Along the right side of a clean-room slide, this cover closes the body between the base and a dust strip 97 mm wide, whose underside lies at z 91 and which is held by a magnet strip 8 x 2 mm; a mirrored cover does the same on the left, and 800 of each are made a year. With x from the middle, y from the slide's front and z from the machine bed, the body runs from y 12 to 1,132 and out to x 85; the base has a wall top at z 58 from x 71 to 82.8, a ledge outside it at z 44, and M6 threads at x 77, y 119, 308, 563, 818 and 1,073. End plates are held by M5 screws at x 76.5, z 70 and 83, while the carriage fills the inside to x 68 up to z 64, passes the slot with a neck out to x 38, and runs above it from z 92, where its rollers are lowest.

The same section over 1,120 mm calls for an extrusion in 6063-T6. Turned end for end, the profile also makes the left cover, so one die serves 1,600 lengths a year.

A thick wall from x 70 to 85 stands on the base and takes the screws. Its inside clears the carriage by 2 mm. Outside, a 2 mm skirt reaches down over the base's wall, so the joint has a step that dust must climb. It stops 0.4 mm above the ledge, and so the cover always seats on the wall.

From the wall a 2 mm top reaches inward and steps down to a lip at x 40, 2 mm from the neck. The step is as deep as the magnet is thick, so the magnet ends level with the cover's top, and it has 0.5 mm of room at each edge. The holes for the end screws are part of the profile and only need tapping. The M6 heads sink 26 mm, which lets short screws hold a tall wall.

CAD program (CadQuery, mm):

```python
"""Right cover."""

import cadquery as cq

MOUTH = 0.3  # chamfer of tapped and reamed holes
WIDTH, HEIGHT, CORNER_R = 170, 91, 4
HALF = WIDTH / 2
END_PLATE_T = 12
BASE_L = 1120
BASE_Y = END_PLATE_T
BASE_END = BASE_Y + BASE_L
PORT_X = 76.5
COVER_PORT_Z = (70, 83)
LEDGE_Z = 44
WALL_TOP = 58
SEAM = 0.4
COVER_SCREW_X, COVER_SCREW_Y = 77, (119, 308, 563, 818, 1073)
COVER_INNER_X, COVER_SKIRT, COVER_TOP_T, COVER_GRIP = 70, 2, 2, 7
LIP_X, LIP_T, RECESS_X = 40, 2, 49
MAGNET_T = 2
M5_D, M5_THREAD = 5, 12  # the ports serve as the tap's core holes
SCREW_D, SCREW_HEAD_D = 6.6, 11

COVER_SECTION = [
    (HALF, LEDGE_Z + SEAM), (HALF, HEIGHT, CORNER_R), (RECESS_X, HEIGHT), (RECESS_X, HEIGHT - MAGNET_T), (LIP_X, HEIGHT - MAGNET_T),
    (LIP_X, HEIGHT - MAGNET_T - LIP_T, 1), (RECESS_X + 1, HEIGHT - MAGNET_T - LIP_T, 2), (RECESS_X + 3, HEIGHT - COVER_TOP_T, 2),
    (COVER_INNER_X, HEIGHT - COVER_TOP_T, 3), (COVER_INNER_X, WALL_TOP, 1), (HALF - COVER_SKIRT, WALL_TOP, 0.5), (HALF - COVER_SKIRT, LEDGE_Z + SEAM)]
PORT_D, PORT_SLIT, PORT_ROOM = 4.2, 2.1, (11, 4.2)  # two screw ports open into one small room


def outline(corners):
    """A closed sketch through the corners, rounded where they give a radius."""
    points = [c[:2] for c in corners]
    sketch = cq.Sketch().polygon([*points, points[0]])
    for x, y, radius in (c for c in corners if len(c) == 3):
        sketch = sketch.vertices(cq.selectors.NearestToPointSelector((x, y, 0))).fillet(radius).reset()
    return sketch


cover = cq.Workplane("XZ", origin=(0, BASE_Y, 0)).placeSketch(outline(COVER_SECTION)).extrude(-BASE_L)

# screw ports, with the slit and the room between them
middle = sum(COVER_PORT_Z) / 2
ports = (
    cq.Workplane("XZ", origin=(0, BASE_Y, 0))
    .pushPoints([(PORT_X, z) for z in COVER_PORT_Z])
    .circle(PORT_D / 2)
    .extrude(-BASE_L)
)
slit = (
    cq.Workplane("XZ", origin=(PORT_X, BASE_Y, middle))
    .rect(PORT_SLIT, COVER_PORT_Z[1] - COVER_PORT_Z[0])
    .extrude(-BASE_L)
)
room = (
    cq.Workplane("XY")
    .box(PORT_ROOM[0], BASE_L, PORT_ROOM[1], centered=(True, False, True))
    .edges("|Y")
    .fillet(1.5)
    .translate(((COVER_INNER_X + HALF) / 2, BASE_Y, middle))
)
cover = cover.cut(ports.union(slit).union(room))

# counterbored holes for the cover screws
cover = (
    cover.copyWorkplane(cq.Workplane("XY", origin=(0, 0, HEIGHT)))
    .pushPoints([(COVER_SCREW_X, y) for y in COVER_SCREW_Y])
    .cboreHole(SCREW_D, SCREW_HEAD_D, HEIGHT - WALL_TOP - COVER_GRIP)
)

# threads in both ends of the ports
r = M5_D / 2
rear_tap = (
    cq.Workplane("XY")
    .polyline([(0, 0), (r + MOUTH, 0), (r, -MOUTH), (r, -M5_THREAD), (0, -M5_THREAD)])
    .close()
    .revolve(360, (0, 0, 0), (0, 1, 0))
)
front_tap = rear_tap.rotate((0, 0, 0), (0, 0, 1), 180)
for z in COVER_PORT_Z:
    cover = cover.cut(front_tap.translate((PORT_X, BASE_Y, z)))
    cover = cover.cut(rear_tap.translate((PORT_X, BASE_END, z)))

result = cover
```
